Dust and rinse water must not pass between a drone's lift-off canopy and the floor plate of its electronics bay. Six equal seals, one between each pair of arms, close that gap.
- Datum: craft centre, heights from the arm axes. Arms lie every 60°.
- The canopy is 1 mm ASA, and its walls lean inward by 3° toward the top. At the plate its inner face runs 1.4 mm inside a line through these corners: 236 mm out and 35 aside of each arm's axis, 201 mm out and 69 aside of each line midway between arms. Its inner corners have a 4 mm radius.
- The plate's edge runs 3.5 mm inside that face, from 36.5 to 34 mm below the datum. The canopy ends 43 mm below it.
- At each arm the canopy has a slot 54 mm wide, closed by another seal that this one must meet.
- The seal stays on the canopy when that is lifted off, many times a season.
- 900 a year.

A 3.5 mm gap with formed and routed sides needs a seal that follows some error without pushing the thin canopy outward. Closed-cell EPDM foam follows the error and takes up no water, but it does push the canopy outward. At 30 % squeeze soft foam presses with some 20 kPa, which on the plate's 2.5 mm edge makes 0.05 N/mm, or 7 N along a 138 mm panel. That load would bow the 1 mm wall with its free rim by some 5 mm, so the wall gives way before the foam: mid-panel it takes about 1 mm of the 1.5 mm squeeze. Before the seals are made, the canopy needs a stiffener along the rim of each panel. An aluminium angle of 10 x 10 x 1 mm, bonded on the outside, bends by only 0.02 mm under that load.

The strip is 5 mm wide, so with the rim stiffened the plate's edge squeezes it by 1.5 mm, or 30 %. It is 10 mm high, which leaves 3.75 mm above and below the 2.5 mm plate for differences in how the canopy sits, and it still ends short of the canopy's rim.

It is die-cut to its finished plan from 10 mm sheet. A straight strip would have to be bent round the corners, where it would thin or buckle. The ends are cut 27 mm from each arm's axis, flush with the slot, so they butt against the neighbouring seals. It is bonded to the canopy.

The model, in CadQuery:

```python
"""Rim gasket. Closed-cell EPDM foam, bonded inside the canopy's rim from one arm to the next. The bottom plate's edge squeezes it by 30 %, once the canopy's rim is stiffened.

The origin lies 207 mm out from the craft's centre, midway between two arms, level with the strip's underside, 40.25 mm below the arm axes; y points outward and z up.
"""

import math
import cadquery as cq

ARMS = 6
ARM_PITCH = 360 / ARMS
PLATE_T = 2.5
BAY_H = 68  # between the plates
PLATE_TOP = BAY_H / 2 + PLATE_T
RIM_GAP = 3.5  # the bottom plate follows the canopy, and its lobes press into the seals at the arms
CANOPY_WALL, CANOPY_DRAFT, CANOPY_RIM, CANOPY_EDGE_R = 1, 3, -43, 5
PANEL_R, PANEL_HALF = 201, 69  # at the rim
LOBE_R = 236
LOBE_HALF = 35
ARM_SLOT_W = 54
RIM_SEAL_T = 10
RIM_SEAL_Y = 207
RIM_SEAL_R = 3
RIM_BOND = 0.2
RIM_SQUEEZE = 1.3


def tan(degrees):
    return math.tan(math.radians(degrees))


def on_arm(k, along, across):
    a = math.radians(ARM_PITCH * k)
    return along * math.cos(a) - across * math.sin(a), along * math.sin(a) + across * math.cos(a)


def rim_plan(inset, corner_r):
    """The inside of the canopy at the bottom plate, set in by inset, as thick as the seal."""
    x, y = PANEL_END
    side = [(x, -y), (LOBE_R, -LOBE_HALF), (LOBE_R, LOBE_HALF), (x, y)]
    return (
        cq.Workplane("XY")
        .polyline([on_arm(k, *corner) for k in range(ARMS) for corner in side])
        .close()
        .offset2D(panel_radius(PLATE_T / 2 - PLATE_TOP) - PANEL_R - CANOPY_WALL - inset, "intersection")
        .extrude(RIM_SEAL_T)
        .edges("|Z")
        .filter(lambda e: math.hypot(e.Center().x, e.Center().y) > (PANEL_R + LOBE_R) / 2)  # the lobes' outside corners
        .fillet(corner_r)
    )


def panel_radius(z):
    return PANEL_R - (z - CANOPY_RIM) * tan(CANOPY_DRAFT)


PANEL_END = on_arm(0.5, PANEL_R, -PANEL_HALF)  # at the rim, beside arm 1

# the sector between the slots of two neighbouring arms
bay = (
    cq.Workplane("XY")
    .polyline(
        [
            (0, ARM_SLOT_W / 2 / math.sin(math.radians(ARM_PITCH / 2))),
            on_arm(1, 2 * LOBE_R, ARM_SLOT_W / 2),
            on_arm(2, 2 * LOBE_R, -ARM_SLOT_W / 2),
        ]
    )
    .close()
    .extrude(RIM_SEAL_T)
)

gasket = (
    rim_plan(-RIM_BOND, CANOPY_EDGE_R - CANOPY_WALL)
    .cut(rim_plan(RIM_GAP + RIM_SQUEEZE, RIM_SEAL_R))
    .intersect(bay)
    .translate((0, -RIM_SEAL_Y, 0))
)

result = gasket
```
